A drill's rotary head sits on a horizontal plate that juts out from an upright carriage plate. Left alone, the joint would bend at every thrust. Two of these pieces, one on each side, stiffen it.

Datum: the spindle's axis, at the horizontal plate's upper face.

- Carriage plate: its front face is 135 mm behind the axis, and it rises 353 mm above the datum.
- Both plates are steel, welded to this piece.
- The spindle housing's flange is 230 mm in diameter; its seat is milled to 232 after welding.
- A hose arm begins 160 mm to one side of the axis.
- The drill motor begins 116 mm in front of the axis.
- Load at the spindle: up to 44 kN along its axis, shared by the pair.
- Yearly need: 160.

At the carriage plate the worst moment is 44 kN x 0.135 m = 5.9 kN m, so 3 kN m for each gusset. A 20 mm S355 plate, 223 mm high at that end, carries it alone with about 18 MPa. I want stiffness more than strength here, because a head that nods wears rods and bearings.

The plate is 185 mm long and so ends 50 mm in front of the spindle's axis. The thrust thus enters between its ends, not beyond them, and 66 mm still remain to the motor.

Its edge slopes from 30 mm wide at the top to 38 mm high at the toe. Blunt ends let the weld run round; sharp points would burn away. Beside the spindle it is still nearly 100 mm high.

At 20 mm thick it fits between the housing's milled seat and the hose arm. It is a flat laser-cut blank without holes, and the same piece serves left and right.

The model, in OpenSCAD:

```openscad
// Head gusset, drawn flat: x points to the front, y up, and z through its thickness. The brief's datum lies at x = 630, y = -373.

$fn = 96;

PLATE = 20;
HEAVY = 25;
TUBE_X = [320, 440];
RAIL_X = TUBE_X[1] + PLATE;
CARRIAGE_X = RAIL_X + 10;
SHELF_Z = -400;
SHELF_TOP = SHELF_Z + HEAVY;
SPOT_FACING = 2;
SHELF_RAW = SHELF_TOP + SPOT_FACING;
SPINDLE_X = 630;
SHELF_X = CARRIAGE_X + HEAVY;

module head_gusset() {
    linear_extrude(height = PLATE)
        polygon([
            [SHELF_X, SHELF_RAW],
            [SPINDLE_X + 50, SHELF_RAW],
            [SPINDLE_X + 50, SHELF_TOP + 40],
            [SHELF_X + 30, -150],
            [SHELF_X, -150]
        ]);
}

head_gusset();
```
